A 3 ml syringe works as a hydraulic ram in a toy. It lies between two of these plates, which let it swing on a 2 mm steel rod. Distances are from that rod, forward along the syringe.
- The syringe's axis runs 13.5 mm to one side of the rod.
- The barrel is 10.8 mm across, and the plates lie against it. Its finger flange, 1.6 mm thick and centred at 67.5 mm, is 14.6 mm across the plates and 25 mm the other way, narrowing toward them to 12.7 mm at a plate's inner face.
- A cross plate behind the barrel has tongues of 6.6 × 2.5 mm, centred on the axis at −1 mm.
- The pair swings inside a gap of 16.4 mm.
- The pair carries 29 N of push and 6 N of pull along the syringe.
- The buyer has scissors and a screwdriver.
- There are two rams in each toy: 80,000 plates a year.

The gap allows (16.4 − 10.8) / 2 = 2.8 mm a side, so 2.5 mm plywood fits with 0.3 mm to turn. It is laser-cut as an L: a 13 mm wide body along the barrel, and a foot 12 mm long that reaches across to the rod.

The flange stands 1.9 mm into each plate, in a slot of 1.9 × 13 mm that takes both push and pull. That slot is as long as the body is wide and would cut it in two, so the last 9 mm widens to a 16 mm head. This leaves 1.5 mm on each side of the slot and 3 mm in front.

Just ahead of the foot each plate carries up to 14.5 N × 13.5 mm = 196 N·mm. Over the 13 mm body that is 2.8 MPa. A slot of 2.8 × 6.9 mm takes the cross plate, and the rod's hole is 2.3 mm. The straight body gives a cable tie a place to hold the pair shut.

The part in CadQuery (millimetres):

```python
"""Cradle side."""

import math
import cadquery as cq

PLY = 2.5  # basswood model plywood
PLAY = 0.3  # of a tab in its slot, and of a rod in its hole
SLOT_W = PLY + PLAY
PLAIN_TAB = 6.6
ROD_D = 2
PIVOT_D = ROD_D + PLAY
RAM_FLANGE_T = 1.6
CRADLE_OFFSET = 13.5  # pivot to syringe axis
CRADLE_W, CRADLE_REAR, CRADLE_FRONT = 13, 7, 71.5
CRADLE_FOOT_L, CRADLE_FOOT_END, CRADLE_R, CRADLE_EDGE_R = 12, 7, 3, 1
CRADLE_HEAD_W, CRADLE_HEAD_L, CRADLE_NECK_L = 16, 9, 2
CROSS_AT = -1
FLANGE_AT, FLANGE_SLOT_L = 67.5, 13


def corners_at(*points):
    return lambda e: any(math.dist((e.Center().x, e.Center().y), p) < 0.01 for p in points)


low, high = CRADLE_OFFSET - CRADLE_W / 2, CRADLE_OFFSET + CRADLE_W / 2
head_low, head_high = CRADLE_OFFSET - CRADLE_HEAD_W / 2, CRADLE_OFFSET + CRADLE_HEAD_W / 2
foot, head = CRADLE_FOOT_L - CRADLE_REAR, CRADLE_FRONT - CRADLE_HEAD_L
round_corners = [(-CRADLE_REAR, -CRADLE_FOOT_END), (foot, -CRADLE_FOOT_END), (foot, low)]
front, rear = [(CRADLE_FRONT, head_low), (CRADLE_FRONT, head_high)], (-CRADLE_REAR, high)
outline = [*round_corners, (head - CRADLE_NECK_L, low), (head, head_low), *front, (head, head_high), (head - CRADLE_NECK_L, high), rear]

side = (
    cq.Workplane("XY")
    .polyline(outline).close()
    .moveTo(0, 0).circle(PIVOT_D / 2)
    .moveTo(CROSS_AT, CRADLE_OFFSET).rect(SLOT_W, PLAIN_TAB + PLAY)
    .moveTo(FLANGE_AT, CRADLE_OFFSET).rect(RAM_FLANGE_T + PLAY, FLANGE_SLOT_L)
    .extrude(PLY)
)
side = side.edges("|Z").filter(corners_at(*round_corners)).fillet(CRADLE_R)
side = side.edges("|Z").filter(corners_at(*front, rear)).fillet(CRADLE_EDGE_R)

result = side
```
